A drone's battery hangs in a cradle of 3 mm aluminium sheet, 110 mm wide. At the top of each wall the sheet turns outward into a flange, and the flange is screwed up under a beam. With pumps attached, about 16 kg hang there. The flanges flex, and the load must not bounce in step with the rotors, which turn at 2000 to 2700 rpm.

Design the stiffener for that corner, two for each wall, 12,000 a year. Measure from the corner between the wall's outside and the flange's underside:

- inside bend radius 4 mm;
- flange 74 mm wide, its screws 59 mm out;
- a window in the wall starts 56 mm down.

Each stiffener is centred 8 mm in from the sheet's edge, and the screw heads end 16 mm in. It stays wet and gets washed.

Left alone, each flange is a springy strip. As a 60 mm cantilever it gives 3 x 70,000 x 248 / 60³ = 241 N/mm. Two of them under 16 kg bounce at about 28 Hz, while the rotors excite 33 to 45 Hz. Speeding up would pass through that, so the corner needs a web rather than thicker sheet everywhere.

The gusset is a flat triangle, laser-cut from the cradle's own 3 mm 5052-H32, so the two weld well together and are coated as one. It runs 66 mm out, past the screws at 59, so the free part of the flange is bridged. It runs 55 mm down and stops 1 mm above the window.

The inner corner is cut off by 6 mm to clear the bend. The two tips end in 5 mm flats instead of points, which would burn away in welding.

The model, in build123d:

```python
"""Cradle gusset. Between wall and flange: it keeps the pack's bounce above the rotors' speed."""

from build123d import *

CRADLE_T = 3
GUSSET = (66, 55)


def outline(points, r=0, plane=Plane.XY):
    """A polygon with its corners rounded to r."""
    face = Face(Wire.make_polygon([(x, y, 0) for x, y in points]))
    face = face if face.normal_at().Z > 0 else Face(Wire.make_polygon([(x, y, 0) for x, y in reversed(points)]))
    return plane * (face.fillet_2d(r, face.vertices()) if r else face)


with BuildPart() as gusset:
    extrude(outline([(6, 0), (GUSSET[0], 0), (GUSSET[0], -5), (5, -GUSSET[1]), (0, -GUSSET[1]), (0, -6)]), CRADLE_T)

result = gusset.part
```
